A two-phase stepper motor with 200 steps a turn has a rotor of two steel cores, each 4 mm long, with a ring magnet between them. This is the sheet they are built from.

- Stator bore 21.0 mm, with teeth 0.44 wide; radial air gap 0.05.
- Shaft seat: knurled, 6.06 mm over its crests, press fit.
- Magnet: 19 mm outside, 6.2 bore, bonded flat to one end of each core.
- At the other end of the front core, a bearing hub 14 mm across stands 0.6 away. Behind the rear core, insulator bosses start at radius 7.95, 0.7 away.
- Each core must hold together as one block before it goes on the shaft.
- Run-out to the shaft within 0.01 mm when finished.
- Needed: 1.6 million a year.

Two phases make four steps per tooth, so 200 steps need 50 teeth. Once ground, they are 0.44 mm wide at the tip, like the stator's, and 0.55 deep, with flanks at 20° that give each tooth a broader root.

The sheet is M400-50A, 0.5 mm thick, from a progressive die, eight to a core. Four dimples, 1.2 mm across and 0.25 high, are half-sheared in the die. Each snaps into the hollow of the next sheet, so a core leaves the press as one block without welding. But with dimples on every sheet, each core would also lock to the one before it in the die. The first sheet of every core therefore has four 1.2 mm holes punched right through in place of its dimples, by punches that work on every eighth stroke. The program draws one of the other seven, or the first when FIRST_SHEET is True.

The dimples stand on a radius of 6.4 mm. With the core turned so that they face away from the magnet, nothing stands out of the bonded face. The holed sheet is then at the other end, so nothing stands out there either: the front core keeps its full 0.6 to the hub, where dimples would leave 0.35, and the rear core its 0.7 to the insulator's bosses.

The bore is 6.0 mm for a press on the knurl. A die can't hold 0.01 of run-out over a pressed stack, so the tips have some stock, and are ground to 20.9 once both cores are on the shaft. Cut at 20.9, they would leave nothing to grind. The die cuts them to 21.1, 0.1 more a side, with the flanks carried on outward so that the ground tips are 0.44 wide.

The part in CadQuery (millimetres):

```python
"""Rotor lamination. Fifty teeth, and four half-sheared dimples that lock it to the next sheet."""

import math
import cadquery as cq

SHEET = 0.5
BORE_D = 21
TOOTH_W = 0.44
TOOTH_FLANK = 20
AIR_GAP = 0.05  # the fits and run-outs of the motor's parts take 0.036 of it at worst, and 0.041 when hot
ROTOR_D = BORE_D - 2 * AIR_GAP  # as ground
GRIND_STOCK = 0.1  # a side, ground off the tips once both cores are on the shaft
ROTOR_TEETH = 50
ROTOR_TOOTH_DEPTH = 0.55
CORE_BORE = 6
DIMPLES = 4
DIMPLE_D = 1.2
DIMPLE_H = 0.25
DIMPLE_R = 6.4  # between the bearings and the terminal bosses
FIRST_SHEET = False  # True draws the first sheet of a core, with holes in place of its dimples


def tan(degrees):
    return math.tan(math.radians(degrees))


def tooth_gap_corners(radius, pitch, depth):
    """The gap between two teeth, on +x, from half a millimetre clear of their tips."""
    half, clear = radius * math.sin(math.radians(pitch / 2)) - TOOTH_W / 2, 0.5
    mouth, root = half + clear * tan(TOOTH_FLANK), half - depth * tan(TOOTH_FLANK)
    return [(radius + clear, -mouth), (radius + clear, mouth), (radius - depth, root), (radius - depth, -root)]


gap = (
    cq.Workplane("XY")
    .polyline(tooth_gap_corners(ROTOR_D / 2, 360 / ROTOR_TEETH, ROTOR_TOOTH_DEPTH))
    .close()
    .extrude(SHEET)
    .val()
)
gaps = (
    cq.Workplane("XY")
    .polarArray(0, 180 / ROTOR_TEETH, 360, ROTOR_TEETH)
    .eachpoint(lambda loc: gap.moved(loc))
)

sheet = (
    cq.Workplane("XY")
    .circle(ROTOR_D / 2 + GRIND_STOCK)
    .circle(CORE_BORE / 2)
    .extrude(SHEET)
    .cut(gaps)
)

dimples = cq.Workplane("XY").polarArray(DIMPLE_R, 0, 360, DIMPLES)
if FIRST_SHEET:
    sheet = sheet.cut(dimples.circle(DIMPLE_D / 2).extrude(SHEET))
else:
    sheet = sheet.union(dimples.circle(DIMPLE_D / 2).extrude(SHEET + DIMPLE_H))
    sheet = sheet.cut(dimples.circle(DIMPLE_D / 2).extrude(DIMPLE_H))

result = sheet
```
